- Joins a robot's wrist adapter to the block that carries its crossbar, and holds two vacuum ejectors. 60 a year.
- Datum: the last wrist axis; y along the crossbar, z up.
- Adapter behind: six M8 at radius 90 (72°, 90°, 108° from +y, and opposite), two 12 mm pins at radius 90 (45°, 225°).
- Block in front: four M10 at y ±36, z ±54; 12 mm pins at y 0, z ±58. All pins engage by 12 mm.
- A slip ring, 70 across, passes through the middle.
- Ejectors, 1.4 kg each: M6 screws at z −126, y −58, −138, −205 and −285.
- Sheet cover: two M5 from below at y 50 and 160, into an edge at z −108.
- Peak torque 1,725 N m about the axis, reversing.

All the faces are parallel, so a flat plate does it: 12.7 mm 6061-T6, laser-cut, with a 74 mm hole for the slip ring. The outline follows what it holds. A broad middle covers both screw patterns, a tail runs out to y −310 for the ejectors, and a shorter arm gives the cover its edge.

The torque must not rest on screw friction alone, so the pins are sized for all of it. The inner pair has the shorter lever: 1,725 / 0.116 = 14.9 kN a pin, or 103 MPa on 12 × 12 mm of plate. 6061-T6 yields at about 275. The outer pair presses with 67 MPa.

Two round pins fit only if their spacing agrees in both pieces. So the holes are reamed through plate and adapter together, then through plate and block, and the three stay a set. The thickness also gives the M5 threads in the edge enough metal on both sides.

The model, in CadQuery:

```python
"""Hand plate. x runs forward along the last wrist axis from the wrist centre; the plate lies from x = 288 to 300.7."""

import math
import cadquery as cq


def polar(r, angle, about=(0, 0)):
    return about[0] + r * math.cos(math.radians(angle)), about[1] + r * math.sin(math.radians(angle))


O = (0, 0)
SHEET_BREAK = 0.3
PITCH = {3: 0.5, 4: 0.7, 5: 0.8, 6: 1, 8: 1.25, 10: 1.5, 12: 1.75, 16: 2, 20: 2.5, 24: 3}
CLEAR = {3: 3.4, 4: 4.5, 5: 5.5, 6: 6.6, 8: 9, 10: 11, 12: 13.5, 16: 17.5, 24: 25}
FLANGE_REACH = 240
ADAPTER_SCREWS = [polar(90, a + b) for a in (90, 270) for b in (-18, 0, 18)]
ADAPTER_PINS, LINK_PINS = [polar(90, a) for a in (45, 225)], [(0, -58), (0, 58)]  # carry the torque about the last wrist axis, so all are round; each pair is reamed through the hand plate, screwed on
SLIP_RING_D = 70
HAND_PLATE_X, HAND_PLATE_T = FLANGE_REACH + 48, 12.7
HAND_FACE = HAND_PLATE_X + HAND_PLATE_T
HAND_PLATE = [(-310, -150, 12), (-20, -150, 12), (10, -108, 12), (190, -108, 12), (190, -50, 12), (70, 104, 40), (-70, 104, 40), (-190, -60, 20), (-310, -60, 12)]
LINK_SCREWS = [(y, z) for y in (-36, 36) for z in (-54, 54)]
EJECTORS = [(-98, -118), (-245, -118)]
EJECTOR_SCREWS, HAND_COVER_SCREWS = [(-40, -8), (40, -8)], [(HAND_PLATE_X + HAND_PLATE_T / 2, y) for y in (50, 160)]


def tapped_hole(d, depth, origin, point=140):
    """A tapped hole that runs up from origin. Threads are plain, at their major diameter."""
    drill = round(d - PITCH[d] + 0.01, 1)
    drilled_depth = depth + 2 * PITCH[d]
    tip = drill / 2 * math.tan(math.radians(90 - point / 2))
    return (
        cq.Workplane("XZ", origin=origin)
        .polyline([(0, -0.01), (d / 2, -0.01), (d / 2, depth), (drill / 2, depth), (drill / 2, drilled_depth), (0, drilled_depth + tip)])
        .close()
        .revolve(360, (0, 0), (0, 1))
    )


part = (
    cq.Workplane("YZ", origin=(HAND_PLATE_X, 0, 0))
    .polyline([(y, z) for y, z, _ in HAND_PLATE])
    .close()
    .extrude(HAND_PLATE_T)
)
for y, z, radius in HAND_PLATE:
    corner = cq.selectors.NearestToPointSelector((HAND_PLATE_X + HAND_PLATE_T / 2, y, z))
    part = part.edges("|X").edges(corner).fillet(radius)
part = part.faces("<X or >X").edges().chamfer(SHEET_BREAK)

face = cq.Workplane("YZ", origin=(HAND_FACE, 0, 0))
for points, d in [
    ([O], SLIP_RING_D + 4),
    (ADAPTER_SCREWS, CLEAR[8]),
    (LINK_SCREWS, CLEAR[10]),
    ([(y + u, z + v) for y, z in EJECTORS for u, v in EJECTOR_SCREWS], CLEAR[6]),
    (LINK_PINS, 12),
    (ADAPTER_PINS, 12),
]:
    part = part.copyWorkplane(face).pushPoints(points).hole(d)

for x, y in HAND_COVER_SCREWS:
    part = part.cut(tapped_hole(5, 13, (x, y, -108)))

result = part
```
